- The white of a penguin robot's eye; a left and a right are needed, so two a year.
- Datum: the middle of the face plate's top edge, x outward, z up.
- Face plate: flat black PVC, its side edge at x 20. The eye is stuck to its front.
- Nose: a round lamp centred at x 0, z -9. It is 10 mm across for the first 7.5 mm ahead of the plate, and widens to 12.5 mm beyond. A small socket above it reaches x 4.
- Pupil: a black disc 8 mm across, stuck on at x 13, z -2.
- The eyes should be the highest thing on the robot and readable from across a room. Top limit: z 30.
- Children will touch it. It carries no load.

The eye only has to be seen and to survive fingers, so I cut it from 2 mm white craft foam with a laser. It bends when poked, has no sharp edge and weighs next to nothing.

The shape is a leaning egg of seven arcs, about 20 mm wide and 24 mm high. It starts at z -8.5, so its lower part has plate behind it for the glue and the rest stands free above and beside the head, up to about z 15. That gives the face its outline from a distance. The inner edge stays near x 5.6 at its closest, clear of the socket.

The pupil sits low and toward the nose, with white all round it. Left and right are the same piece turned over, since the foam looks alike on both faces, so one cutting path does for both.

The model, in build123d:

```python
"""Eye. The right eye, as seen from the front; turned over, the left.
The origin is its lowest point, at x 16, z -8.5 from the middle of the face plate's top edge. Here x is outward, y up and z forward from the plate."""

from build123d import *

FOAM = 2
EYE_ARCS = [((0, 0), (5, 1), (9, 4.5)), ((9, 4.5), (10, 8), (9.5, 12)), ((9.5, 12), (7, 18.5), (3, 23)), ((3, 23), (1, 23.8), (-1, 23.5)),
            ((-1, 23.5), (-6.5, 19.5), (-10, 13)), ((-10, 13), (-10.4, 10), (-9.5, 7)), ((-9.5, 7), (-5.5, 2), (0, 0))]


def eye_outline():
    with BuildSketch() as outline:
        with BuildLine():
            for arc in EYE_ARCS:
                ThreePointArc(*arc)
        make_face()
    return outline.sketch


with BuildPart() as eye:
    extrude(eye_outline(), amount=FOAM)

result = eye.part
```
